One thumb button works a handheld fan, by way of a tactile switch whose 2.5 mm plunger ends 7.0 mm above the circuit board and clicks after 0.25 mm at 2.5 N. With heights from the board and positions from the switch's centre, the button comes out through a round-ended bezel hole of 10.2 × 4.2 mm, whose rim is at 14.75 mm and whose flange has its back at 11.0 mm. The front wall's inner face is at 12.0 mm and carries a 1.6 mm pin 18.3 mm below the centre; two more pins, 8 mm above and below the centre, are closed by a 4 mm tool after the button is in place. It must not rattle, hold the switch down or rise more than 0.1 mm above the rim, and 200,000 are made a year.

A loose button would rattle, so this one hangs on its own springs: a single ABS moulding with two arms running down to an anchor on the lower pin. The arms are 1.2 × 1.1 mm, and the thumb's load acts 16 mm from the anchor. Their stiffness is 3 × 2,300 × 0.27 / 16³ = 0.45 N/mm, so a click costs 0.1 N beside the switch's 2.5 N.

The arms stand 5.2 mm apart and the flange ends 2.6 mm from each bezel pin. The 4 mm tool therefore passes with 0.6 mm a side.

The cap is 9.8 × 3.8 mm, with 0.2 mm of play all round, and its top is at 14.8 mm, 0.05 mm above the rim. A stem reaches down to the plunger at 7.0 mm. The flange can't pass the bezel, but stays 0.35 mm behind it, so a slightly tall switch isn't held down. The cap is cored on both sides of the stem to limit sink.

CAD program (CadQuery, mm):

```python
"""Button."""

import cadquery as cq

HALF_DEPTH, WALL, RIB_T, DRAFT, PLAY = 14, 2, 1.2, 1, 0.1
INNER_FACE = HALF_DEPTH - WALL
BUTTON_W = 3.8
BUTTON_L = 9.8
MARK_R = 1
BUTTON_PROUD = 0.8
FLANGE_T = 1
BUTTON_GAP = 0.35  # between its flange and the bezel, so that a tall switch is never held down
ARM_W, ARM_T, ARM_L, ANCHOR_L = 1.2, 1.1, 16, 4.6  # two spring arms carry the button from a staked anchor
STAKE_PITCH = 16
STAKE_R = 0.8
STAKE_ROOM = 5.2  # the button's arms and flange keep this circle free round each pin, for a staking tip of 4
FLANGE_W, FLANGE_L = STAKE_ROOM + 2 * ARM_W, STAKE_PITCH - STAKE_ROOM
BEZEL_BACK = INNER_FACE - FLANGE_T
ARM_TOP, ANCHOR_Y = BEZEL_BACK - BUTTON_GAP, -ARM_L - ANCHOR_L / 2
BUTTON_BACK = ARM_TOP - ARM_T
SWITCH_H = 7

top = HALF_DEPTH + BUTTON_PROUD
flange = cq.Workplane("XY", origin=(0, 0, BUTTON_BACK)).slot2D(FLANGE_L, FLANGE_W, 90).extrude(ARM_T)
arms = (
    cq.Workplane("XY", origin=(0, -(ARM_L + ANCHOR_L) / 2, BUTTON_BACK))
    .rarray(FLANGE_W - ARM_W, 1, 2, 1)
    .rect(ARM_W, ARM_L + ANCHOR_L)
    .extrude(ARM_T)
)
anchor = (
    cq.Workplane("XY", origin=(0, ANCHOR_Y, ARM_TOP))
    .rect(FLANGE_W, ANCHOR_L)
    .circle(STAKE_R + PLAY)
    .extrude(INNER_FACE - ARM_TOP)
)
cap = (
    cq.Workplane("XY", origin=(0, 0, ARM_TOP))
    .slot2D(BUTTON_L, BUTTON_W, 90)
    .extrude(top - ARM_TOP, taper=0.6)
    .faces(">Z")
    .edges()
    .fillet(0.3)
)
pocket = (
    cq.Workplane("XY", origin=(0, 0, BUTTON_BACK))
    .slot2D(BUTTON_L - 2, BUTTON_W - 2, 90)
    .extrude(top - BUTTON_BACK - RIB_T, taper=DRAFT)
)
# stem that bears on the switch
stem = cq.Workplane(obj=cq.Solid.makeCone(1.1, 1.25, top - SWITCH_H - 1, pnt=cq.Vector(0, 0, SWITCH_H)))
mark = cq.Workplane("XZ").moveTo(MARK_R, top).circle(0.12).revolve(360, (0, 0), (0, 1))

result = flange.union(arms).union(anchor).union(cap).cut(pocket).union(stem).cut(mark)
```
